Design the foot that stands a purge nest on a storage shelf. Datum is the shelf's surface. A fixed shelf pin, 12 mm across and 15 mm tall, stands inside the foot; the nest's plate rests on top at 28 mm. Above the plate is a pod pin whose 8.03 mm spigot reaches 2.5 mm below the plate's underside. An M4 x 12 cap screw, head 7 mm across and 4 mm high, goes up through the foot into that pin, with 7 mm of thread engaged.

The nest stands on three such feet, all pressed to one plate. The two front set screws face the front; the rear one is turned 60 degrees from them, toward the left.

The foot must grip the shelf's pin so that the nest doesn't lift with a pod, and release with a key from the side. Once gripped, both pins must share one axis on a true shelf, and the foot must still go on where shelf pins are a tenth out of place. Load is 90 N down. There's 12 mm of room round the axis. Quantity: 6,000 a year, cleanroom.

Gripping from one side pushes a loose foot over by its clearance, and the brief wants the two pins on one axis. So the 12.5 mm socket is bored 0.25 mm off centre, toward the set screw. Its far wall then lies exactly 6 mm from the axis, on the shelf pin's flank, and tightening moves nothing while the shelf's pins stand true.

That wall leaves the pin no play on its own side, so where pins are out of place the nest has to go on slightly shifted, with the set screws backed out. With the set screws 60 degrees apart, a shift of 0.22 mm leaves every pin 0.125 mm of play all round, which covers the tenth. Opposed set screws would leave none, so each foot must be pressed on at its own turn.

The foot is turned from 303 stainless, which cuts freely, at 20 mm diameter. That leaves about 3 mm of M4 thread for the set screw. The cross hole sits 5 mm up, on the straight part of the shelf's pin.

The socket is 15.5 mm deep, 0.5 mm over the pin's top. Above it an 8 mm bore takes the cap screw's head, seated at 20.5 mm, so the head ends 1.5 mm above the shelf's pin. A 4.5 mm land remains under the head. On top, an 8 mm recess, 3 mm deep, is pressed onto the spigot and centres the foot.

The part in OpenSCAD (millimetres):

```openscad
// Foot.

$fn = 96;

FOOT_H = 28;
PIN_D = 12;
PIN_HOLE = 8;
FOOT_D = 20;
FOOT_EDGE = 1;
SET_SCREW_D = 4;  // M4
SET_SCREW_Z = 5;
SET_SCREW_SINK = 5;
SOCKET_D = 12.5;  // takes the shelf's own SEMI E57 pin and the scatter of both patterns
SOCKET_L = 15.5;
SOCKET_OFF = (SOCKET_D - PIN_D) / 2;  // toward the set screw: the far wall lies on the shelf's pin, so that clamping moves no foot
HEAD_ROOM_D = 8;
HEAD_SEAT = 20.5;
FOOT_BORE = 4.5;
RECESS_L = 3;
eps = 0.01;

module body() {
    r = FOOT_D / 2;
    rotate_extrude()
        polygon([
            [0, 0],
            [r - FOOT_EDGE, 0],
            [r, FOOT_EDGE],
            [r, FOOT_H - FOOT_EDGE],
            [r - FOOT_EDGE, FOOT_H],
            [0, FOOT_H]
        ]);
}

// Countersunk hole along +z, with its mouth at z = 0
module set_screw_hole() {
    translate([0, 0, -eps]) {
        cylinder(d = SET_SCREW_D, h = FOOT_D / 2 + eps);
        cylinder(r1 = SET_SCREW_SINK / 2 + eps, r2 = 0, h = SET_SCREW_SINK / 2 + eps);
    }
}

module foot() {
    difference() {
        body();
        translate([0, -SOCKET_OFF, -eps])
            cylinder(d = SOCKET_D, h = SOCKET_L + eps);
        translate([0, 0, -eps]) {
            cylinder(d = HEAD_ROOM_D, h = HEAD_SEAT + eps);
            cylinder(d = FOOT_BORE, h = FOOT_H + 2 * eps);
        }
        // centres the foot on the pin's spigot
        translate([0, 0, FOOT_H - RECESS_L])
            cylinder(d = PIN_HOLE, h = RECESS_L + eps);
        translate([0, -FOOT_D / 2, SET_SCREW_Z])
            rotate([-90, 0, 0])
                set_screw_hole();
    }
}

foot();
```
